Fifty of these sheets make the 25 mm stator core of a small servo motor. The rotor inside has ten poles and is 30.3 across over its wrap; it turns at up to 5,000 rpm. Outside is an aluminium frame with a 54.00 bore, which must still grip the core at 100 °C and carry its heat away.

Twelve coils, one round each tooth, are wound in place by a needle that needs a lane 1.2 wide. Every slot is lined with film 0.25 thick. The stack has to hold together before it goes into the frame. Peak torque is 1.9 N m. We need 6,000,000 sheets a year.

Twelve coils mean twelve teeth in one closed ring. The sheet is 0.5 electrical steel, stamped in a progressive die from strip coated with bonding varnish, so the stack is baked solid and needs no rivets or welds.

- **Bore:** 31, which leaves a gap of (31 - 30.3) / 2 = 0.35 to the rotor.
- **Outside:** 54.09. From 20 to 100 °C the aluminium grows about 0.05 more than the steel, so 0.04 of interference is left when hot.
- **Teeth:** 4.2 wide with parallel flanks. Each tooth's flux splits in two behind it, so the ring needs at least 2.1; it is 2.2 at its thinnest.
- **Slot mouth:** 2 wide, or 1.5 between the films, enough for the needle.
- **Slot back:** square to each tooth, so a coil lies flat against it.

CAD program (build123d, mm):

```python
"""Stator lamination."""

import math
from build123d import *

SLOTS = 12
CORE_D = 54
CORE_BORE = 31
SHEET = 0.5
SHRINK_FIT = 0.09  # the frame grows 0.05 more than the core at 100 C
TOOTH_W, TOOTH_ROOT, YOKE, TIP_END, SLOT_MOUTH = 4.2, 16.9, 24, 16.45, 2


def polar(r, angle):
    return r * math.cos(math.radians(angle)), r * math.sin(math.radians(angle))


def turned_by(point, angle):
    c, s = polar(1, angle)
    return point[0] * c - point[1] * s, point[0] * s + point[1] * c


TOOTH_ANGLES = [k * 360 / SLOTS for k in range(SLOTS)]


def slot_outline():
    """One slot, centred on +x, from one side of its mouth round to the other."""
    half = 180 / SLOTS
    side = [(TIP_END, -SLOT_MOUTH / 2), turned_by((TOOTH_ROOT, TOOTH_W / 2), -half), turned_by((YOKE, TOOTH_W / 2), -half)]
    return [*side, (YOKE / polar(1, half)[0], 0), *[(x, -y) for x, y in reversed(side)]]


SLOT_PLACES = [Rot(Z=a + 180 / SLOTS) for a in TOOTH_ANGLES]

with BuildPart() as lamination:
    with BuildSketch():
        Circle((CORE_D + SHRINK_FIT) / 2)
        Circle(CORE_BORE / 2, mode=Mode.SUBTRACT)
        with Locations(SLOT_PLACES):
            Polygon(*slot_outline(), align=None, mode=Mode.SUBTRACT)
        with Locations([place * Pos(CORE_BORE / 2, 0) for place in SLOT_PLACES]):
            Rectangle(2 * (TIP_END - CORE_BORE / 2) + 0.2, SLOT_MOUTH, mode=Mode.SUBTRACT)
    extrude(amount=SHEET)

result = lamination.part
```
